A driver pushes a lift truck clamp up to a 208 L drum and needs to feel when it is deep enough. This rib is what the drum touches.

Datum: the plane of the arm's carrier face, level with the underside of a stop plate. Measure out from the face and up; on the truck, "up" points forward.

- Carrier face: steel, from 11 to 61 mm up.
- Stop plate: 15 mm thick, reaching 243 mm out; the rib is welded along its edge.
- Gripped drum: radius 288 mm, axis 245 mm out and 330 mm up, lying across the rib.
- Load: a full 300 kg drum pushed along the floor, about 1.5 kN.
- The drum may slide over the rib's end as the arms close, and its paint must survive.
- 600 a year.

The gripped drum's nearest point is 330 − 288 = 42 mm up, almost over the end of the stop plate. A rib 42 mm high and 243 mm long, as long as the plate, meets it there.

The outer top corner gets a 30 mm radius, so a drum sliding across meets a curve and not a corner. The rounding leaves about 1.6 mm to a drum that sits exactly on its axis, which a driver won't notice.

The laser leaves the two long edges that touch the drum square, and like that they can score its paint. So both are rounded to 2 mm, along the top, round the nose and down the end, before the rib is welded in.

I take 12 mm S355 plate, laser cut flat, with no bends. As a cautious check, let the 31 mm that meets the carrier carry everything: 1.5 kN × 217 mm on 12 × 31² / 6 mm³ is about 170 MPa, half the yield. The weld along the stop plate lowers that further.

The part in build123d (millimetres):

```python
"""Stop rib: x out from the carrier face, y up from the stop plate's underside.

bar_top is that underside and drum_z the gripped drum's axis, both measured from the clamp's back.
"""

from build123d import *

bar_top = 185
stop_l = 243
stop_rib_t, stop_nose_r = 12, 30  # the rib stops a drum where the arms grip it
stop_rib_r = 2  # square edges would score the drum's paint
drum_r = 288  # 208 L steel drum, ISO 15750
drum_z = 515
stop_rib_h = drum_z - drum_r - bar_top


def corners(sketch, *points):
    """The sketch's vertices nearest to the points."""
    return [sketch.vertices().sort_by_distance((*point, 0))[0] for point in points]


def stop_rib_outline():
    with BuildSketch() as outline:
        Rectangle(stop_l, stop_rib_h, align=Align.MIN)
        fillet(corners(outline, (stop_l, stop_rib_h)), stop_nose_r)
    return outline.sketch


with BuildPart() as rib:
    extrude(stop_rib_outline(), stop_rib_t, dir=(0, 0, -1))
    fillet(rib.edges().filter_by(Axis.X).group_by(Axis.Y)[-1], stop_rib_r)  # runs on round the nose and down the end

result = rib.part
```
